What keeps a ball nut from creeping out of its housing? That is this part's job. The nut is a plain cylinder, 22 mm in diameter, resting against a shoulder at its far end. Its near end face, our zero, can be pressed between 15 and 21.4 mm in diameter; a wiper sits inside that.

The housing has an M24 × 1 internal thread that runs to its open end at +8.7. Nothing should stand out beyond that end. The 10 mm screw passes through the middle and must never touch.

Thrust is 1,100 N, and it reverses at every stroke. The part is tightened once, from the open end, along a tunnel 24.5 mm wide, with the screw already in place. 1,500 a year.

A threaded ring takes up the nut's length tolerance and leaves no gap for the reversing thrust to hammer. It is 8 mm long, nearly the whole thread available, and ends 0.7 mm inside the housing.

The 12 mm bore clears the screw by 1 mm a side. The flat end covers the nut's whole pressing face, so 1,100 N gives about 6 MPa.

There is no room in the tunnel for a hexagon or a hook spanner outside the thread. Four holes, 2.5 mm in diameter and 3 deep, on a 17 mm circle take a tubular pin wrench that slides over the screw.

I turn it from free-cutting steel, cutting thread and pressing face in one chucking so that the face sits square on the nut. Chamfers of 0.7 mm start the fine thread. It is blackened, and threadlocker secures it.

The part in build123d (millimetres):

```python
"""Nut ring. M24 x 1; a pin wrench drives it against the ball nut."""

from build123d import *

LEAD_IN = 0.3
RING_D = 24
RING_L = 8
RING_BORE = 12
RING_EDGE = 0.7
RING_PIN_R, RING_PIN_D, RING_PIN_DEPTH = 8.5, 2.5, 3


def rounded(corners, plane=Plane.XY):
    """A face through corners (u, v) or (u, v, radius)."""
    with BuildSketch(plane) as outline:
        with BuildLine():
            Polyline(*[c[:2] for c in corners], close=True)
        make_face()
        for u, v, *radius in corners:
            if radius:
                fillet(outline.vertices().sort_by_distance((u, v, 0))[0], radius[0])
    return outline.sketch


def turned(outline):
    """The solid of revolution about z of an outline (r, z)."""
    with BuildPart() as body:
        revolve(rounded(outline, Plane.XZ), Axis.Z)
    return body.part


def hole(*steps, chamfer=LEAD_IN, point=False):
    """A hole down from z = 0 in steps (diameter, depth), with a chamfered mouth and perhaps a drill's point."""
    r = steps[0][0] / 2
    outline, top = [(0, 0), (r + chamfer, 0)] if chamfer else [(0, 0)], -chamfer
    for d, depth in steps:
        outline += [(d / 2, top), (d / 2, -depth)]
        top = -depth
    return turned(outline + [(0, top - point * 0.3 * steps[-1][0])])


with BuildPart() as ring:
    Cylinder(RING_D / 2, RING_L, align=(Align.CENTER, Align.CENTER, Align.MIN))
    chamfer(ring.edges().filter_by(GeomType.CIRCLE), RING_EDGE)
    Hole(RING_BORE / 2)
    with Locations((0, 0, RING_L)), PolarLocations(RING_PIN_R, 4):
        add(hole((RING_PIN_D, RING_PIN_DEPTH), chamfer=0, point=True), mode=Mode.SUBTRACT)

result = ring.part
```
